Heat from five screwed-on power devices must cross into a finned aluminium sink, and small gaps between the faces have to be filled. Millimetres: y from the sink's front end, z up from the board.
- Sink face: flat, 73 long, from z2.5 up to a fin at z24.2.
- Bridge rectifier, 7 W: y6.5–28.5, z4.05–22.65.
- Four smaller devices, up to 4 W each: 10.2 wide, z6.65–22.65, centred at y34.5, 45.5, 56.5 and 67.5.
- M3 screws at z19.25, at y17.5 and at those four centres.
- The device packages are insulated already.
- Temperature drop across this part: at most 2 K.
- Fitted by hand before the devices; 100,000 sinks a year, one set each.

One sheet for all five devices is quicker to lay than five small ones, and can't be left out under a single device. It is die-cut from silicone on glass cloth, 0.2 thick, conducting 5 W/mK.

The smaller devices decide the thickness. Each touches about 155 mm², so 4 W drops 4 × 0.0002 / (5 × 0.000155) = 1.0 K. The rectifier, with some 400 mm², drops 0.7 K. Both are inside the limit.

The sheet runs from y 6 to the sink's end at 73 and from z 4 to 23.25. That covers every device's back and stays about 1 mm below the fin. Five holes of 3.3 pass the M3 screws, which also locate the sheet while the devices are fitted.

The part in FreeCAD (millimetres):

```python
"""Device pad. Leads the heat of the five power devices into the sink.

Here x is the brief's y plus 33 (the sink's front end lies at x = 33), y is the brief's z, up from the board,
and z is the thickness, from the sink's face toward the devices.
"""

import FreeCAD as App
import Part
from FreeCAD import Vector

DEVICE_PAD_T = 0.2
SINK_Y = (33, 106)
FIN = 1.1
FIN_GAP = 2.2
FINS = 9
FINS_Z = [n * (FIN + FIN_GAP) + FIN * (n > 5) for n in range(FINS)]  # one wider gap takes the tips of the screws
TAB_HOLE_Z = (FINS_Z[5] + FIN + FINS_Z[6]) / 2
MOUNTED = {"D1": 50.5, "Q1": 67.5, "D2": 78.5, "Q2": 89.5, "Q3": 100.5}

TAB_HOLES = [(y, TAB_HOLE_Z) for y in MOUNTED.values()]

pad = Part.makeBox(SINK_Y[1] - (SINK_Y[0] + 6), TAB_HOLE_Z + 4 - 4, DEVICE_PAD_T, Vector(SINK_Y[0] + 6, 4, 0))
pad = pad.makeFillet(1, [e for e in pad.Edges if e.BoundBox.ZLength > DEVICE_PAD_T / 2])
pad = pad.cut([Part.makeCylinder(3.3 / 2, DEVICE_PAD_T + 2, Vector(x, y, -1)) for x, y in TAB_HOLES])

result = pad
Part.show(result)
```
